Inside a robot's tilting hand a shaft carries the last bevel gear and drives the reducer that turns the tool. Distances are along the tool axis from the wrist centre. The gear has a 12 mm H6 bore with a 4 x 4 x 16 key; its back lies at 36, and a shim pack about 1 mm thick behind it sets the mesh. A 25 x 52 x 15 ball bearing sits at 44 to 59 and is free to slide in its housing.

The reducer's input begins at 111 with a 12 mm H6 bore, 27 deep, for the same kind of key. An M4 screw from the tool side pulls the shaft home against its face. The drive reverses constantly, with 10 N m at peak and 1,800 rpm, and no play may creep in. We build 300 hands a year.

Reversing without play is the hard part, since a key alone would work loose. Both hubs therefore go on warm over seats ground to 12.02 mm (p5, so at least 0.007 mm of interference in H6). Even at the least interference I expect friction to carry about 20 N m, twice the peak, and the keys are there as a reserve.

The shaft is 117 mm long. The gear's shims bear on a shoulder at 37, and the bearing's 25 mm seat ends against a 30 mm collar at 59. From there the shaft drops to 20 mm and runs to 111, where its shoulder meets the reducer's input. The reducer thus fixes the shaft's position and the bearing follows.

The weakest section is beside a key seat, with 9.5 mm left: 16 × 10 / (π × 0.0095³) = 59 MPa in torsion. The tooth force, 10 / 0.0197 = 508 N at the gear's mean radius, acts about 15 mm from the key seat's inner end and adds 32 × 508 × 0.015 / (π × 0.0095³) = 91 MPa in bending. Together that makes √(91² + 3 × 59²) = 137 MPa; even doubled for the notch, it stays well under the 450 MPa or so that 42CrMo4 bears in fatigue. An M4 thread in each end takes the pull-up screw and the gear's end screw. It is turned, the key seats are milled, and the seats are ground. Neither tool nor wheel leaves a sharp corner where the gear's seat meets the shoulder at 37, and the shims, with only 0.04 mm of room round the seat, would ride on the radius. A relief 1 mm wide and 0.2 mm deep therefore runs round the shaft there, under the shims, and gives them 0.24 mm. It leaves 11.62 mm, about 17 mm from the tooth force: √(56² + 3 × 32²) = 79 MPa, less than beside the key seat.

The model, in build123d:

```python
"""Hand shaft."""

import math
from collections import namedtuple
from functools import cache
from build123d import *

STOCK = 3  # machining stock on castings
LEAD = 0.5  # lead-in chamfer
EDGE = 1  # chamfer round a milled face that lies open
SEAL_LEAD = (0.7, 2)  # depth and length of the 20 degree lead-in for an O-ring or a lip seal, ISO 3601-2
TIGHT = 0.01  # a bearing's seat on its shaft, k5
Thread = namedtuple("Thread", "pitch core clear head sink socket")
METRIC = {3: Thread(0.5, 2.5, 3.4, 5.5, 6.5, 2.5), 4: Thread(0.7, 3.3, 4.5, 7, 8, 3), 5: Thread(0.8, 4.2, 5.5, 8.5, 10, 4),
          6: Thread(1, 5, 6.6, 10, 11, 5), 8: Thread(1.25, 6.8, 9, 13, 15, 6), 10: Thread(1.5, 8.5, 11, 16, 18, 8),
          12: Thread(1.75, 10.2, 13.5, 18, 20, 10), 14: Thread(2, 12, 15.5, 21, 24, 12), 16: Thread(2, 14, 17.5, 24, 26, 14),
          20: Thread(2.5, 17.5, 22, 30, 40, 17)}
Key = namedtuple("Key", "w h sunk hub length")  # DIN 6885 A; sunk: depth in the shaft; hub: depth in the hub
KEY_12 = Key(4, 4, 2.5, 1.8, 16)
WAYS = {"+X": (1, 0, 0), "-X": (-1, 0, 0), "+Y": (0, 1, 0), "-Y": (0, -1, 0), "+Z": (0, 0, 1), "-Z": (0, 0, -1)}


def facing(way, x=0, y=0, z=0):
    """A place whose own Z looks that way."""
    return Plane((x, y, z), x_dir=(0, 1, 0) if way[1] == "X" else (1, 0, 0), z_dir=WAYS[way]).location


def up(height):
    return Pos(0, 0, height)


def polar(radius, angle):
    return radius * math.cos(math.radians(angle)), radius * math.sin(math.radians(angle))


def ring(pcd, count, start=0):
    return tuple(polar(pcd / 2, start + 360 * k / count) for k in range(count))


CENTRE = ((0, 0),)
PAD_CORNER = 25
Pad = namedtuple("Pad", "name at w h over corner", defaults=[STOCK + 1, PAD_CORNER])  # milled, with the cutter's radius in the corners
Seat = namedtuple("Seat", "name at d depth cored over fit sealed", defaults=[0, False, False])  # round face or bore, opened from "cored"
Holes = namedtuple("Holes", "name at points d depth over tap pitch thread sink ream", defaults=[0, 0, 0, 0, 0, False])
Track = namedtuple("Track", "name at inner outer half setback over corner", defaults=[10])  # a milled slot in the shape of curved_bar
Bevel = namedtuple("Bevel", "name at plan size beyond", defaults=[EDGE, None])  # a milled chamfer round a face, or round what lies beyond that y
DRILL_POINT = 140


def tapped(name, at, points, size, thread, over=0):
    m = METRIC[size]
    return Holes(name, at, points, m.core, thread + math.ceil(3 * m.pitch), over, size, m.pitch, thread)


def places(holes, frame=Pos()):
    return [frame * holes.at * Pos(x, y) for x, y in holes.points]


def half_section(points, radius=0):
    """A sketch on XZ from (diameter, z) corners, ready to revolve about Z."""
    with BuildSketch(Plane.XZ) as section:
        with BuildLine():
            Polyline([(d / 2, z) for d, z in points], close=True)
        make_face()
        if radius:
            fillet([v for v in section.vertices() if v.X > 0], radius)
    return section.sketch


def round_body(points, radius=0):
    with BuildPart() as body:
        revolve(half_section(points, radius), Axis.Z)
    return body.part


def removed(cut):
    """The solids that one machined feature takes away."""
    if isinstance(cut, Bevel):
        skirt, reach = (up(-2 * cut.size) * offset(cut.plan, k * cut.size, mode=Mode.PRIVATE) for k in (1, 2))
        with BuildPart() as rim:
            extrude(reach, 3 * cut.size)
            extrude(skirt, 3 * cut.size, taper=45, mode=Mode.SUBTRACT)
            if cut.beyond is not None:
                split(bisect_by=Plane.ZX.offset(cut.beyond))
        return [cut.at * rim.part]
    top = cut.over + 0.01
    if isinstance(cut, Pad):
        with BuildPart() as slab:
            with BuildSketch():
                RectangleRounded(cut.w, cut.h, cut.corner)
            extrude(amount=cut.over)
        return [cut.at * slab.part]
    if isinstance(cut, Track):
        with BuildPart() as slot:
            extrude(curved_bar(cut.inner, cut.outer, cut.half, cut.setback, cut.corner), cut.over)
        return [cut.at * slot.part]
    if isinstance(cut, Seat):
        deep, long = SEAL_LEAD if cut.sealed else (LEAD, LEAD)
        mouth = [(cut.d, -long), (cut.d + 2 * deep, 0), (cut.d + 2 * deep, top)] if cut.fit else [(cut.d, top)]
        return [cut.at * round_body([(0, -cut.depth), (cut.d, -cut.depth), *mouth, (0, top)])]
    if not cut.d:
        return [place * round_body([(0, 0), (cut.sink, 0), (cut.sink, top), (0, top)]) for place in places(cut)]
    drill, depth = (cut.d - 0.2, cut.depth + 2) if cut.ream else (cut.d, cut.depth)
    wide, length = (cut.d, cut.depth) if cut.ream else (cut.tap, cut.thread)
    outline = [(0, -depth - drill / 2 / math.tan(math.radians(DRILL_POINT / 2))), (drill, -depth)]
    outline += [(drill, -length), (wide, -length)] if wide else []
    outline += [(outline[-1][0], 0), (cut.sink, 0)] if cut.sink else []
    hole = round_body([*outline, (outline[-1][0], top), (0, top)])
    return [place * hole for place in places(cut)]


def machine(cuts):
    """Takes the machined features out of the part that is being built."""
    for cut in cuts:
        if not isinstance(cut, Holes):
            add(removed(cut), mode=Mode.SUBTRACT, clean=False)
    if holes := [solid for cut in cuts if isinstance(cut, Holes) for solid in removed(cut)]:
        add(holes, mode=Mode.SUBTRACT)


Turned = namedtuple("Turned", "start outside inside grooves inner_grooves cones", defaults=[(), (), (), ()])


def contour(piece, steps, side):
    """The (diameter, z) corners of stepped diameters, each open edge with a lead-in; side is 1 outside and -1 inside."""
    def lead_in(d, z, way):
        deep, long = next((cone[2:] for cone in piece.cones if abs(cone[0] - d) < LEAD and cone[1] == z), (LEAD, LEAD))
        return [(d - side * 2 * deep, z), (d, z + way * long)][::way]

    points, low = [], piece.start
    for k, (d, high) in enumerate(steps):
        opens = d and (k == 0 or side * (d - steps[k - 1][0]) > 2 * LEAD)
        closes = d and (k == len(steps) - 1 or side * (d - steps[k + 1][0]) > 2 * LEAD)
        points += lead_in(d, low, 1) if opens else [(d, low)]
        points += lead_in(d, high, -1) if closes else [(d, high)]
        low = high
    return points


def turned_section(piece):
    inside = piece.inside or [(0, piece.outside[-1][1])]
    with BuildSketch(Plane.XZ) as section:
        Polygon([(d / 2, z) for d, z in contour(piece, piece.outside, 1) + contour(piece, inside, -1)[::-1]], align=None)
        for d, low, high in piece.grooves:
            with Locations((d / 2, low)):
                Rectangle(d, high - low, align=Align.MIN, mode=Mode.SUBTRACT)
        for d, low, high in piece.inner_grooves:
            with Locations((0, low)):
                Rectangle(d / 2, high - low, align=Align.MIN, mode=Mode.SUBTRACT)
    return section.sketch


def curved_bar(inner, outer, half, setback=0, corner=0):
    """A part of a ring about Z that lies across +Y. Its ends are parallel to the radii at "half" degrees to each side, and fall short of them by setback."""
    (a, b), (c, d) = (polar(r, 90 - half + math.degrees(math.asin(setback / r))) for r in (inner, outer))
    with BuildSketch() as bar:
        with BuildLine():
            Line((a, b), (c, d))
            ThreePointArc((c, d), (0, outer), (-c, d))
            Line((-c, d), (-a, b))
            ThreePointArc((-a, b), (0, inner), (a, b))
        make_face()
        if corner:
            fillet(bar.vertices(), corner)
    return bar.sketch


Reducer = namedtuple("Reducer", "body rim back flange end carrier out bore case_screw case_holes out_screw out_holes ratio grams")
J6 = Reducer(86, 110, -7, 62, 62, 76, 66, 25, 5, ring(98, 8, 22.5), 6, ring(64, 6, 15), 31, 3800)
HAND_X = 118
HAND_BALLS = 44


def key_place(d, key, z):
    """The floor of a key's seat, on the +X side of a shaft along Z."""
    return Plane((d / 2 - key.sunk, 0, z), x_dir=(0, 0, 1), z_dir=(1, 0, 0)).location


@cache
def make_key(key):
    with BuildPart() as part:
        with BuildSketch():
            SlotOverall(key.length, key.w)
        extrude(amount=key.h)
    return part.part


Shaft = namedtuple("Shaft", "blank keys cuts", defaults=[(), ()])
MITRE_BACK = 36
GEAR_SEAT = 12.02
HAND_SHIM = 1


def end_thread(way, z):
    return tapped("end thread", facing(way, z=z), CENTRE, 4, 10)


HAND_SHAFT = Shaft(Turned(18, [(GEAR_SEAT, MITRE_BACK + HAND_SHIM), (25 + TIGHT, HAND_BALLS + 15), (30, 64), (20, HAND_X + J6.back), (GEAR_SEAT, 135)],
                          grooves=[(GEAR_SEAT - 0.4, MITRE_BACK, MITRE_BACK + HAND_SHIM)]),  # a relief under the shims, for tool and wheel
                   [(12, KEY_12, 27), (12, KEY_12, 123)], [end_thread("-Z", 18), end_thread("+Z", 135)])
piece = HAND_SHAFT

with BuildPart() as part:
    revolve(turned_section(piece.blank), Axis.Z)
    for d, key, z in piece.keys:
        with Locations(key_place(d, key, z)):
            add(make_key(key), mode=Mode.SUBTRACT)
    machine(piece.cuts)

result = part.part
```
